Cold waste gas and alcohol from a CO2 dryer enter a small upright vessel, and this is its heated bottom. The vessel's wall is stainless tube, 114.3 mm outside and 3 thick, standing on this part. Below it is a 5 mm shelf; from the axis and the shelf's top, the shelf has a 26 mm hole in the middle and four 6.6 mm holes on a 56 mm square, for M6 x 16 screws. Alcohol must run out completely, through an R1/8 elbow under the shelf that is turned to face its pipe. A 250 W cartridge heater, 10 x 80 mm with an M14x1 thread and a 17 mm hexagon, goes in from the side. Gas arrives as cold as -78 °C, at 3 bar at most. Each machine has one vessel, and 40 machines are built a year.

The heater decides the height. At 15 mm above the shelf, its 10 mm hole leaves 6 mm of metal under the vessel's floor, which starts at 26; with the rim this gives a 36 mm thick base. It is turned from 304, like the tube it is welded to.

The floor falls from 31 mm at the edge to 26 in the middle, so alcohol finds the drain. A Ø24 boss reaches 8 mm down, through the shelf and 3 beyond, so the elbow can turn freely under it. The heater lies 13 mm off the axis and passes the drain with 5.7 mm of metal between. A Ø26 spot face lets a socket reach its hexagon.

A solid disc would draw the heat from the weld. The rim is therefore a lip 4.75 mm thick and 5 high, much nearer to the tube's 3 mm, and a 2 mm spigot with 0.25 play centres the tube. Four M6 threads, 13 deep, take the shelf's screws.

The model, in CadQuery:

```python
"""Collector base."""

import cadquery as cq

M6 = (6, 1)
M14_FINE = (14, 1)
R_1_8 = (9.728, 0.907, "R1/8")
TAP_DEEP = {M6: 13}
RIM_CHAMFER = 1
SUMP_D = 20
POT_HEATER = (10, 80, 12)
HEATER_THREAD = 10
PASSAGE = 4.6
PORT_DEEP = 8
COLLECTOR_D = 114.3
COLLECTOR_WALL = 3
COLLECTOR_BASE = 36
COLLECTOR_BOSS = 8
WELD_LIP = 5
SPIGOT = 2
COLLECTOR_BOSS_D, SPIGOT_PLAY, SPIGOT_WALL, WARMER_SPOT = 24, 0.25, 1.5, (26, 8)  # the spot face takes a 17 mm socket
COLLECTOR_SUMP = COLLECTOR_BASE - 2 * WELD_LIP
COLLECTOR_SCREWS = 56
RIGHT, FRONT, DOWN = (1, 0, 0), (0, -1, 0), (0, 0, -1)

COLLECTOR_WARMER = cq.Plane((-13, -50, 15), RIGHT, FRONT)
COLLECTOR_OUT = cq.Plane((0, 0, -COLLECTOR_BOSS), RIGHT, DOWN)
COLLECTOR_FEET = [
    cq.Plane((sx * COLLECTOR_SCREWS / 2, sy * COLLECTOR_SCREWS / 2, 0), RIGHT, DOWN)
    for sy in (-1, 1)
    for sx in (-1, 1)
]


def turned(points):
    """The profile (r, z), revolved about z."""
    return cq.Workplane("XZ").polyline(points).close().revolve(360, (0, 0, 0), (0, 1, 0))


def bore(body, d, depth, place):
    return body.cut(cq.Workplane(place).circle(d / 2).extrude(-depth))


def drill(body, d, depth, place):
    tool = turned([(0, 0), (d / 2, 0), (d / 2, -depth), (0, -depth - 0.3 * d)])
    return body.cut(cq.Workplane(obj=tool.val().moved(place.location)))


def core(thread):
    """The tapping drill: stocked in tenths up to 14, and in quarters above."""
    d = thread[0] - thread[1]
    return round(d, 1) if d < 14 else round(4 * d) / 4


def tap(body, thread, depth, place):
    """A blind thread; its core is drilled three pitches deeper."""
    body = bore(body, thread[0], depth, place)
    return drill(body, core(thread), depth + 3 * thread[1], place)


def ream(body, d, depth, place):
    body = bore(body, d, depth, place)
    return drill(body, d - 0.2, depth + 2, place)


def port(body, thread, reach, place):
    """A pipe thread with its run-out, and the passage behind it."""
    body = bore(body, thread[0], PORT_DEEP, place)
    body = drill(body, core(thread), PORT_DEEP + 2 * thread[1], place)
    return drill(body, PASSAGE, reach, place)


def heater_hole(body, heater, thread, deep, place):
    body = tap(body, thread, deep, place)
    return ream(body, heater[0], heater[1] + 1, place)


def weld_lip(z, way):
    """Profile of a collector's end at the seam: a lip rather thicker than the shell, and the spigot that centres it."""
    r, spigot = COLLECTOR_D / 2, COLLECTOR_D / 2 - COLLECTOR_WALL - SPIGOT_PLAY
    return [
        (r, z),
        (spigot, z),
        (spigot, z + way * SPIGOT),
        (spigot - SPIGOT_WALL, z + way * SPIGOT),
        (spigot - SPIGOT_WALL, z - way * WELD_LIP),
    ]


base = turned([
    (0, -COLLECTOR_BOSS),
    (COLLECTOR_BOSS_D / 2, -COLLECTOR_BOSS),
    (COLLECTOR_BOSS_D / 2, 0),
    (COLLECTOR_D / 2 - RIM_CHAMFER, 0),
    (COLLECTOR_D / 2, RIM_CHAMFER),
    *weld_lip(COLLECTOR_BASE, 1),
    (SUMP_D / 2, COLLECTOR_SUMP),
    (0, COLLECTOR_SUMP),
])
# the corner inside the lip; a circle's centre lies on the axis
base = base.edges(cq.selectors.NearestToPointSelector((0, 0, COLLECTOR_BASE - WELD_LIP))).fillet(1)

base = port(base, R_1_8, COLLECTOR_BASE, COLLECTOR_OUT)
base = base.cut(cq.Workplane(COLLECTOR_WARMER).circle(WARMER_SPOT[0] / 2).extrude(WARMER_SPOT[1]))
base = heater_hole(base, POT_HEATER, M14_FINE, HEATER_THREAD, COLLECTOR_WARMER)
for foot in COLLECTOR_FEET:
    base = tap(base, M6, TAP_DEEP[M6], foot)

result = base
```
